A clear plastic pane, 690 x 436 x 5 mm with 26 mm corners, sits behind a window of 654 x 400 mm with 20 mm corners in a painted steel wall section. Taking the window's centre as datum, both are central, and a frame behind the pane holds it 2 mm off the steel. This part fills that gap all round: it keeps coolant mist in, stops rattle, and holds the 1.8 kg pane in place while the frame is being fitted. It should not show in the window. The pane grows more than the steel when it warms. 200 pieces a year.

Sealing, cushioning and holding the pane during assembly all point to double-sided foam tape, 2 mm thick to match the gap. Foam also gives sideways as the pane grows, where a hard adhesive would strain it.

I cut it as one closed ring, so there are no butt joints at the corners for mist to pass. The outside follows the pane at 690 x 436 mm. The inside is 656 x 402 mm, which sets the edge back 1 mm behind the steel so that it stays out of sight. That leaves a band 17 mm wide.

The area is about 370 cm². The pane's 18 N then loads the adhesive with only 0.5 kPa, so it holds until the frame is on. Laser cutting needs no die, which suits 200 a year.

The model, in FreeCAD:

```python
"""Short tape. The origin is on the steel's outer face, 255 mm below the window's centre; z points up, and y from the steel to the pane."""

import FreeCAD as App
import Part
from FreeCAD import Vector

HALF = 900  # half the width of the robot cell that the wall encloses
THIN = 1.9
POST = 85
MID_POST = 90
BAY = HALF - POST - MID_POST / 2
SHORT = 510
BORDER_X = 58
BORDER_Z = 55
WINDOW_R = 20
PANE_LAP = 18
TAPE_T = 2


def window(pitch, lap, y, thickness):
    width = BAY - 2 * BORDER_X + 2 * lap
    height = pitch - 2 * BORDER_Z + 2 * lap
    block = Part.makeBox(width, thickness, height, Vector(-width / 2, y, BORDER_Z - lap))
    corners = [e for e in block.Edges if e.BoundBox.YLength > thickness / 2]
    return block.makeFillet(WINDOW_R + lap / 3, corners)


def make_module_tape(pitch):
    tape = window(pitch, PANE_LAP, THIN, TAPE_T)
    return tape.cut(window(pitch, 1, THIN, TAPE_T))


result = make_module_tape(SHORT)
Part.show(result)
```
